The base is the backbone of a small screw-driven slide and fills the 333 mm between two end plates. From its idle end, centreline and underside: a 12 mm wide guide rail lies centred on top at z = 20, from x = 2 to 258, located by one long edge and held by ten M3 screws from x = 18 at 25 mm pitch. A 40 mm wide bearing bracket stands on top from x = 260, with 4 mm dowels at x = 270 and 281, an M4 screw from below at x = 264, all on the centreline, and M5 screws into loose nuts at x = 278.5, y = ±10. Each end plate has M6 screws at y = ±10, z = 10 and 3 mm dowels at y = ±17.5, z = 17.5. Users bolt the slide down with M5 drop-in nuts, in rows 20 mm apart, anywhere along it. Screw thrust is 1,350 N at z = 53; 1,000 are needed a year.

Fastening anywhere along the length calls for slots, and 333 m a year justifies an extrusion die, so the base is a 40 x 20 mm profile in 6063-T6. The two lower slots are 11 mm wide inside, so that drop-in nuts can turn although the plates shut the slot ends. The top slots take the bracket's nuts.

Two 5 mm cores run through the profile and are tapped M6 at each end, 18 mm deep, with no drilling. A central void, 10 x 8 mm, leaves 6 mm walls above and below. The rail screws thread through the upper wall. The M4 screw's head passes a 7.4 mm hole in the lower wall and bears under the upper one.

An extruded face is not true enough for rail and bracket, so 0.3 mm is milled off the top. A rib of the profile, milled in the same way, gives a shoulder 1.2 mm high against which the rail is set straight. The bracket's dowel holes are cut in the same clamping.

The model, in CadQuery:

```python
"""Base."""

from math import radians, tan
import cadquery as cq

SPAN = 260  # end plate to bearing support
MOUTH = 0.3  # lead-in of the small bores
DRILL_POINT = 140
CLEAR = {3: 3.4, 4: 4.5, 5: 5.5, 6: 6.4}
DOWEL_DEPTH = 4.5
PLATE_DOWEL_D, FOOT_DOWEL_D = 3, 4
BASE_L, BASE_W, BASE_H, BASE_R = 333, 40, 20, 1.5
SLOT_Y, SLOT_W, DIE_R = 10, 6.2, 0.4
SLOT_LIP, SLOT_ROOM, SLOT_KNEE, SLOT_DEPTH = 2, 10, 3.9, 5.6  # top and sides, for sliding nuts
MOUNT_LIP, MOUNT_ROOM, MOUNT_KNEE = 1.8, 11, 3.4  # the two slots below, whose ends the plates shut, take the drop-in hammer nuts of the 20 series, slot 6
BASE_STOCK = 0.3  # milled off the top and the shoulder, so that rail and support share one true seat
SHOULDER_H = 1.2  # the rail's reference edge, on its far side
CORE_D, CORE_TAP = 5, 18
VOID_W, VOID_H, VOID_CORNER = 10, 8, 1.2
DOWEL_INSET = 2.5  # of the plates' dowels from the base's upper corners
FOOT_DOWEL_X = (10, 21)  # two dowels locate the support and take its thrust
ANCHOR_HOLE = 4
ANCHOR_ACCESS_D = 7.4
RAIL_X = 2
RAIL_L = 256
RAIL_W = 12
RAIL_END, RAIL_PITCH, RAIL_HOLES = 16, 25, 10
ANCHOR_X = SPAN + ANCHOR_HOLE
RAIL_STOP = RAIL_X + RAIL_L
RAIL_SCREWS = [RAIL_X + RAIL_END + k * RAIL_PITCH for k in range(RAIL_HOLES)]
CORES = [(-SLOT_Y, BASE_H / 2), (SLOT_Y, BASE_H / 2)]
PLATE_DOWELS = [(s * (BASE_W / 2 - DOWEL_INSET), BASE_H - DOWEL_INSET) for s in (-1, 1)]


def point_of(d):
    """Height of a drill's point."""
    return d / 2 / tan(radians(DRILL_POINT / 2))


def dowel_holes(face, d, places):
    """The room that dowel holes take, at each place on a face."""
    room = (
        cq.Workplane("XZ")
        .polyline([
            (0, 0),
            (d / 2 + MOUTH, 0),
            (d / 2, -MOUTH),
            (d / 2, -DOWEL_DEPTH),
            (0, -DOWEL_DEPTH - point_of(d)),
        ])
        .close()
        .revolve(360, (0, 0), (0, 1))
        .val()
    )
    return face.pushPoints(places).eachpoint(lambda loc: room.moved(loc), True)


def slot_outline(lip, room, knee):
    """A T-slot, down from its mouth."""
    half = [(SLOT_W / 2, SHOULDER_H), (SLOT_W / 2, -lip), (room / 2, -lip), (room / 2, -knee), (room / 2 - SLOT_DEPTH + knee, -SLOT_DEPTH)]
    return [(-x, y) for x, y in half] + half[::-1]


def slot(y, z, angle, *sizes):
    """A T-slot along the base, its mouth at (y, z)."""
    return (
        cq.Workplane("YZ")
        .polyline(slot_outline(*sizes))
        .close()
        .extrude(BASE_L)
        .rotate((0, 0, 0), (1, 0, 0), angle)
        .translate((0, y, z))
    )


def extrusion():
    """The base as it is extruded."""
    slot_edge = SLOT_Y - SLOT_W / 2
    shoulder_w = slot_edge - RAIL_W / 2 + BASE_STOCK
    void = (
        cq.Workplane("XY", origin=(BASE_L / 2, 0, BASE_H / 2))
        .box(BASE_L, VOID_W, VOID_H)
        .edges("|X")
        .chamfer(VOID_CORNER)
    )
    body = (
        cq.Workplane("XY")
        .box(BASE_L, BASE_W, BASE_H + BASE_STOCK, centered=(False, True, False))
        .edges("|X")
        .fillet(BASE_R)
        .union(
            cq.Workplane("XY", origin=(0, slot_edge - shoulder_w, BASE_H))
            .box(BASE_L, shoulder_w, SHOULDER_H, centered=False)
        )
    )
    for s in (-1, 1):
        body = (
            body.cut(slot(s * SLOT_Y, BASE_H, 0, SLOT_LIP, SLOT_ROOM, SLOT_KNEE))
            .cut(slot(s * BASE_W / 2, BASE_H / 2, -90 * s, SLOT_LIP, SLOT_ROOM, SLOT_KNEE))
            .cut(slot(s * SLOT_Y, 0, 180, MOUNT_LIP, MOUNT_ROOM, MOUNT_KNEE))
        )
    return (
        body.cut(void)
        .edges("|X")
        .filter(lambda e: abs(e.Center().y) + abs(e.Center().z - BASE_H / 2) < (BASE_W + BASE_H) / 2 - 2 * BASE_R)
        .fillet(DIE_R)
        .cut(cq.Workplane("YZ").pushPoints(CORES).circle(CORE_D / 2).extrude(BASE_L))
    )


top = cq.Workplane("XY", origin=(0, 0, BASE_H))
base = extrusion()

# the top is milled flat, but for the shoulder beside the rail
shoulder = (
    cq.Workplane("XY", origin=(0, RAIL_W / 2, BASE_H))
    .box(RAIL_STOP, SLOT_Y - RAIL_W / 2, SHOULDER_H, centered=False)
)
base = base.cut(top.box(BASE_L, BASE_W, SHOULDER_H, centered=(False, True, False)).cut(shoulder))

# M3 for the rail, into the void
base = base.cut(top.pushPoints([(x, 0) for x in RAIL_SCREWS]).circle(3 / 2).extrude(-BASE_H / 2))
base = base.cut(dowel_holes(top, FOOT_DOWEL_D, [(SPAN + x, 0) for x in FOOT_DOWEL_X]))

# the anchor screw's head passes the lower wall and bears in the void
anchor = cq.Workplane("XY", origin=(ANCHOR_X, 0, 0))
base = base.cut(anchor.circle(ANCHOR_ACCESS_D / 2).extrude(BASE_H / 2))
base = base.cut(anchor.circle(CLEAR[4] / 2).extrude(BASE_H))

# M6 and dowels for the plates
for end in (
    cq.Workplane(cq.Plane(origin=(0, 0, 0), xDir=(0, -1, 0), normal=(-1, 0, 0))),
    cq.Workplane("YZ", origin=(BASE_L, 0, 0)),
):
    base = base.cut(end.pushPoints(CORES).circle(6 / 2).extrude(-CORE_TAP))
    base = base.cut(dowel_holes(end, PLATE_DOWEL_D, PLATE_DOWELS))

result = base
```
